Background: a robot's rear display and its plastic housing hang behind a column of two posts, on one bracket near the top and one near the bottom. Both brackets are to be the same. Take y as the distance behind the wheel axle, x from the middle, z from the bracket's mid-height.

- Posts: outer faces at x = ±105; their slots, at y = 30, take M5 nuts. A 4 mm spring pin, 4.4 to 4.6 mm across where it is free of its hole, stands 3 mm out of each slot at z = 0.
- The housing's floor lies against the bracket at y = 105. It is fixed from behind by M4 screws at x = ±35, and the display by M5 screws at ±80, all at z = 0.
- The lower bracket also takes a camera's M3 screws at x = ±57, z = -4.
- Together they carry 8 kg; a push on the display can put 120 N on one bracket.
- 300 a year. One fitter must be able to hang it and then screw it down.

The bracket bridges 210 mm between the posts and reaches back to y = 105, so a folded channel suits: 2 mm DC01, 36 mm high, laser-cut, with two bends and zinc plated. Steel gives the press nuts a firm seat, and those nuts let the screws of housing, display and camera go in from behind.

The display's push arrives at x = ±80, 25 mm from the cheeks: 60 × 25 = 1,500 Nmm. The web's weakest section, beside the 6.4 mm nut hole, has 19.7 mm³, so it sees 76 MPa.

Each cheek has two 5.5 mm holes 20 mm apart for the slot nuts. Between them a notch, 4.8 mm wide at its end and flared to almost 9 mm at the mouth, slides over the post's pin. A notch cut for the pin's nominal 4 mm, 4.2 mm wide, would not seat: the pin is up to 4.6 mm across, 0.4 mm too much. The notch ends 2.4 mm behind the pin's middle, which clears the thickest pin by 0.1 mm. The pin sets the height, but the bracket does not hang there by itself: its 0.2 kg are centred 55 mm behind the pin, so if let go it tips and slides off. The fitter keeps one hand under the web until the other has tightened a first screw. The M3 nut holes are cut in both copies, which keeps it one part.

The part in FreeCAD (millimetres):

```python
"""Housing bracket."""

import math

import FreeCAD as App
import Part
from FreeCAD import Vector

BACK_Y = 105
SHEET, BEND_R = 2, 2
SIDES = (1, -1)  # left, right
PROFILE = 30
POST_X = 90
POST_Y = 30
POST_OUT = POST_X + PROFILE / 2
BRACKET_Z, BRACKET_H, BRACKET_PITCH = (647, 1407), 36, 20
DATUM_D = 4  # nominal; the spring pin is up to 4.6 across where it is free of its hole
WEDGE_SCREW_X = 57
REAR_WEDGE_Z = 643
DISPLAY_EAR_X = 80
HOUSING_SCREW_X = 35
CLINCH = {3: (4.2, 6.3, 1.5), 4: (5.4, 7.9, 2), 5: (6.4, 8.7, 2), 6: (8.7, 11, 4)}  # shank, body, height


def boss(d, points, start, end, axis="Z"):
    """Cylinders along an axis, at points given in the two other coordinates."""
    k = "XYZ".index(axis)
    way = (Vector(1, 0, 0), Vector(0, 1, 0), Vector(0, 0, 1))[k]
    return [Part.makeCylinder(d / 2, end - start, Vector(*p[:k], start, *p[k:]), way) for p in points]


def outline(points):
    """A flat face through corners (u, v) or (u, v, radius)."""
    corners = [Vector(p[0], p[1], 0) for p in points]
    bends = []
    for k, p in enumerate(points):
        corner = corners[k]
        if len(p) > 2:
            radius = p[2]
            back = (corners[k - 1] - corner).normalize()
            ahead = (corners[(k + 1) % len(corners)] - corner).normalize()
            half = back.getAngle(ahead) / 2
            start = corner + back * (radius / math.tan(half))
            middle = corner + (back + ahead).normalize() * (radius / math.sin(half) - radius)
            end = corner + ahead * (radius / math.tan(half))
            bends.append((start, middle, end))
        else:
            bends.append((corner,))
    edges = []
    for k, bend in enumerate(bends):
        edges.append(Part.LineSegment(bends[k - 1][-1], bend[0]).toShape())
        if len(bend) > 1:
            edges.append(Part.Arc(*bend).toShape())
    return Part.Face(Part.Wire(edges))


def folded(path, thickness=SHEET, radius=BEND_R):
    """The section of a sheet with square bends: path is one of its faces, and the metal lies to the left."""
    points = [Vector(*p, 0) for p in path]
    ways = [(b - a).normalize() for a, b in zip(points, points[1:])]
    left = [Vector(-w.y, w.x, 0) * thickness for w in ways]
    near, far = [path[0]], [tuple(points[0] + left[0])[:2]]
    for k in range(1, len(ways)):
        inside = ways[k - 1].cross(ways[k]).z < 0
        near.append((*path[k], radius + thickness * (not inside)))
        far.append((*tuple(points[k] + left[k - 1] + left[k])[:2], radius + thickness * inside))
    return outline([*near, path[-1], tuple(points[-1] + left[-1])[:2], *far[::-1]])


def datum_notch(z, way):
    """A flared notch in both cheeks for the posts' pins, which set the height; a hand keeps the piece level until it is screwed."""
    half = [(-DATUM_D / 2 - 0.4, DATUM_D / 2 + 0.4, 1), (4, DATUM_D / 2 + 0.4), (18, DATUM_D / 2 + 4)]
    points = [(POST_Y + way * p[0], z + s * p[1], *p[2:]) for s in SIDES for p in half[::s]]
    face = outline(points)
    face.Placement = App.Placement(Vector(-200, 0, 0), App.Rotation(Vector(1, 1, 1), 120))
    return face.extrude(Vector(400, 0, 0))


web = BACK_Y - SHEET
section = folded([(-POST_OUT, POST_Y - 12), (-POST_OUT, web), (POST_OUT, web), (POST_OUT, POST_Y - 12)])
section.translate(Vector(0, 0, -BRACKET_H / 2))
bracket = section.extrude(Vector(0, 0, BRACKET_H))

cuts = boss(5.5, [(POST_Y, s * BRACKET_PITCH / 2) for s in SIDES], -200, 200, "X")
cuts.append(datum_notch(0, -1))
for x, z, thread in ((DISPLAY_EAR_X, 0, 5), (HOUSING_SCREW_X, 0, 4), (WEDGE_SCREW_X, REAR_WEDGE_Z - BRACKET_Z[0], 3)):
    cuts += boss(CLINCH[thread][0], [(x, z), (-x, z)], web, BACK_Y, "Y")
for tool in cuts:
    bracket = bracket.cut(tool)

result = bracket
Part.show(result)
```
